A small humanoid robot has hands that don't move. Two of them squeeze a light object between them, and the robot pushes itself up from the floor on its fingertips.

Datum: middle of the elbow actuator's axis; x toward its tail and the fingers, y toward the back of the hand, z along the axis.

- Actuator: tail end at x 30, flanks at y ±10.07, faces at z ±18.5, with a 1 mm chamfer round each face. Pilots for 2 mm self-tapping screws at x 27.2: y 0 on the +z face, y ±7.2 on the −z face.
- The screws alone shouldn't locate it.
- Fingertips at about x 110, bent toward −y, where the other hand is.
- The hand should read as one, with fingers and thumb, and one piece must serve both arms, turned over.
- Loads: 100 g at the fingertips; about 4.5 N on them along the forearm when getting up; 15 N on them across the forearm if the actuator stalls, at 1.67 N m.
- Handled by children.
- 4,000 a year.

One folded blank can be bracket and hand at once. A channel goes over the actuator's tail: the back stops on its flank, and a flange on each side takes the screws. Both flanges carry all three holes and a thumb, so the piece turns over for the other arm.

The fingers continue the back. They bend by 33° at the knuckles and by 40° more near the tips, and end 111 mm from the axis. Three 6 mm slots make four fingers about 5 mm wide. The slots stop short of the end, so a 4 mm strip joins the tips. No finger has a free end that a child could bend out.

Getting up bends the fingers. At the slots' roots, 4.5 N works about 20 mm off the sheet, 90 N mm on four fingers of 4.75 mm³ together: 19 MPa. A stalled elbow is the heaviest load. Its 15 N works 30 mm from the row of three holes in the back, 450 N mm on 6.55 mm³: 69 MPa, where the sheet yields at about 190 MPa. So 1.2 mm 5052-H32 is ample. It is laser-cut, brushed until its edges are round, folded and powder-coated.

CAD program (CadQuery, mm):

```python
"""Hand. A channel over the elbow servo's tail, with a thumb on each flange and four fingers joined at their tips. It serves either arm."""

import math
import cadquery as cq

SKIN = 1.2  # the hand's sheet
RELIEF = 1.6  # slot beside a bend that ends inside a wall
M2_CLEAR = 2.3
FORK_PLAY = 0.2  # on each side of a servo in its bracket, for the coat and the bends; the screws draw it shut
SEAT_PLAY = 0.1  # room for the coat on a face that a servo stops on
SERVO_WIDE = 20.14
CASE_FACE = 18.5  # from the middle to each screwing face
CASE_ROW, CASE_PITCH = 20, 7.2
HAND_SCREWS = [(CASE_ROW + CASE_PITCH, y) for y in (0, -CASE_PITCH, CASE_PITCH)]
CASE_FORK = CASE_FACE + FORK_PLAY
HAND_BACK, HAND_TOP, KNUCKLE = SERVO_WIDE / 2 + SEAT_PLAY + SKIN, 22, 88
CUFF_HIGH, CUFF_END, WRIST_HIGH, WRIST = 21.6, 37.5, 6, (50.5, 65)
THUMB_ROOT, THUMB_TIP, THUMB_R = 77, [(81.5, 24), (88, 17.5)], 4.3
HAND_WINDOW, HAND_WINDOW_WIDE = (52.5, 67, 72.5), 15
HAND_HOLE_D, HAND_HOLES = 3.5, [(38, 0), (81.5, 0), (81.5, 7.3), (81.5, -7.3)]
FINGER_BEND, FINGER_LONG, TIP_BEND, TIP_LONG = 33, 24.5, 40, 9
FINGER_PITCH, FINGER_GAP, FINGER_GAP_FROM, FINGER_GAP_TO = 11, 6, 5, 5


def tan(angle):
    return math.tan(math.radians(angle))


THIN_BEND = 2 * SKIN  # outer radius of every bend; the inner one is SKIN
HAND_PLANE = cq.Plane(origin=(0, HAND_BACK, 0), xDir=(0, 0, -1), normal=(0, -1, 0))

half = CASE_FORK + SKIN
flat, notch = half - THIN_BEND, THUMB_ROOT + RELIEF
top, bottom, point = HAND_WINDOW

# Back, fingers and tips: one bent strip, drawn from the side
back = cq.Workplane(HAND_PLANE)
fingers = back.transformed(rotate=(FINGER_BEND, 0, 0), offset=(0, KNUCKLE, 0))
tips = fingers.transformed(rotate=(TIP_BEND, 0, 0), offset=(0, FINGER_LONG, 0))
knuckle_out = fingers.plane.toWorldCoords((0, 0, 0))
knuckle_in = fingers.plane.toWorldCoords((0, SKIN * tan(FINGER_BEND / 2), SKIN))
joint_out = tips.plane.toWorldCoords((0, 0, 0))
joint_in = tips.plane.toWorldCoords((0, SKIN * tan(TIP_BEND / 2), SKIN))
end_out = tips.plane.toWorldCoords((0, TIP_LONG, 0))
end_in = tips.plane.toWorldCoords((0, TIP_LONG, SKIN))
side_view = [(HAND_TOP, HAND_BACK)]
side_view += [(p.x, p.y) for p in (knuckle_out, joint_out, end_out, end_in, joint_in, knuckle_in)]
side_view += [(HAND_TOP, HAND_BACK - SKIN)]
hand = (
    cq.Workplane("XY", origin=(0, 0, 1 - half))
    .polyline(side_view)
    .close()
    .extrude(2 * (half - 1))
)
for corner, radius in (
    (knuckle_out, THIN_BEND),
    (knuckle_in, SKIN),
    (joint_out, THIN_BEND),
    (joint_in, SKIN),
):
    hand = hand.edges(cq.selectors.NearestToPointSelector(corner.toTuple())).fillet(radius)
hand = hand.faces("<Y").edges("#Z").fillet(1.5)

# Narrower between the flanges, with a relief past the end of each bend
sides = (
    cq.Workplane(HAND_PLANE)
    .pushPoints([(way * (flat + half) / 2, (HAND_TOP + notch) / 2) for way in (1, -1)])
    .rect(half - flat, notch - HAND_TOP)
    .extrude(2 * SKIN)
)
hand = hand.cut(sides)
hand = hand.edges("|Y").filter(lambda e: abs(e.Center().x - notch) < 0.01).fillet(0.6)

# Window and holes in the back
wide = HAND_WINDOW_WIDE / 2
window = (
    cq.Workplane(HAND_PLANE)
    .polyline([(-wide, top), (wide, top), (wide, bottom), (0, point), (-wide, bottom)])
    .close()
    .extrude(2 * SKIN)
    .edges("|Y")
    .fillet(0.6)
)
holes = (
    cq.Workplane(HAND_PLANE)
    .pushPoints([(across, along) for along, across in HAND_HOLES])
    .circle(HAND_HOLE_D / 2)
    .extrude(2 * SKIN)
)
hand = hand.cut(window).cut(holes)

# Gaps between the fingers
for plane, start, end in (
    (fingers, FINGER_GAP_FROM, FINGER_LONG + 2),
    (tips, -2, FINGER_GAP_TO),
):
    gaps = (
        plane.transformed(offset=(0, (start + end) / 2, -2 * SKIN))
        .rarray(FINGER_PITCH, 1, 3, 1)
        .rect(FINGER_GAP, end - start)
        .extrude(4 * SKIN)
        .edges(cq.selectors.ParallelDirSelector(plane.plane.zDir))
        .fillet(0.6)
    )
    hand = hand.cut(gaps)

# Flanges with the cuff and the thumb; heights are from the back
profile = [(HAND_TOP, THIN_BEND, 0), (HAND_TOP, CUFF_HIGH, 2), (CUFF_END, CUFF_HIGH, 2), (WRIST[0], WRIST_HIGH, 2), (WRIST[1], WRIST_HIGH, 2)]
profile += [(*THUMB_TIP[0], THUMB_R), (*THUMB_TIP[1], THUMB_R), (THUMB_ROOT, THIN_BEND, 0)]
flange = (
    cq.Workplane("XY", origin=(0, 0, half - SKIN))
    .polyline([(x, HAND_BACK - y) for x, y, _ in profile])
    .close()
    .pushPoints(HAND_SCREWS)
    .circle(M2_CLEAR / 2)
    .extrude(SKIN)
)
for x, y, radius in profile:
    if radius:
        corner = (x, HAND_BACK - y, half - SKIN / 2)
        flange = flange.edges("|Z").edges(cq.selectors.NearestToPointSelector(corner)).fillet(radius)

diagonal = math.sqrt(0.5)
bend = (
    cq.Workplane("YZ", origin=(HAND_TOP, HAND_BACK - THIN_BEND, flat))
    .moveTo(THIN_BEND, 0)
    .threePointArc((THIN_BEND * diagonal, THIN_BEND * diagonal), (0, THIN_BEND))
    .lineTo(0, SKIN)
    .threePointArc((SKIN * diagonal, SKIN * diagonal), (SKIN, 0))
    .close()
    .extrude(THUMB_ROOT - HAND_TOP)
)
flange = flange.union(bend)

result = hand.union(flange).union(flange.mirror("XY"))
```
